The front door of a machine has no hinges. Its foot drops behind a sill, and two latches hold its top. To take the door off, the operator tilts the top outward and lifts.

- Datum: the lower front edge of the fitted door, level with the top of the rail that the sill lies on.
- The door's lower leaf is flat and leans forward by 16° as it rises.
- It needs about 3 mm of play to the sill, and must tilt out by a further 15° or more with its foot in place.
- The rail's top reaches from 6 mm behind the datum to 24 mm ahead.
- Polypropylene side panels stand 380 mm apart. Each has a groove 3 mm deep and 14.5 mm high, from 3.7 to 15.9 mm ahead of the datum, for the sill's end.
- The door weighs 30 N and is lifted out by hand.
- 200 a year, in a place that gets wet.

The door leans toward the sill, so the sill's upper rear edge is what gets in its way. A square 12 x 12 mm strip would leave only 0.4 mm there, and the door could tilt by less than 2° before it jammed.

I bevel that edge, 4 mm across and 9 mm down. The closest point is now the corner 3 mm above the rail, with 3 mm of play. The top edge lies 7.8 mm ahead of the door's foot at a height of 12 mm, so the door can lean to atan(7.8 / 12) = 33°, which is 17° more than when it is shut. The upright 3 mm below the bevel still stops the foot from sliding out.

The sill is sawn from a bevelled strip of polypropylene, which can be welded to the side panels. At 386 mm it is 6 mm longer than the gap between them, so each end fills its 3 mm groove and is located before welding.

The part in FreeCAD (millimetres):

```python
"""Door sill. Origin in the middle of its lower front edge, on the rail; y runs toward the back, and the fitted door's lower front edge lies at y = 15.8."""

import FreeCAD as App
import Part
from FreeCAD import Vector

HALF_W = 190
THICK = 12
HOUSED = 3
SILL_BEVEL = (4, 9)  # behind the sill: the access door's foot has 3 of play, and tilts out by 17 degrees
SILL_SECTION = [(0, 0), (THICK, 0), (THICK, THICK - SILL_BEVEL[1]), (THICK - SILL_BEVEL[0], THICK), (0, THICK)]

half_length = HALF_W + HOUSED
points = [Vector(-half_length, y, z) for y, z in SILL_SECTION]
section = Part.Face(Part.makePolygon(points + points[:1]))
sill = section.extrude(Vector(2 * half_length, 0, 0))

result = sill
Part.show(result)
```
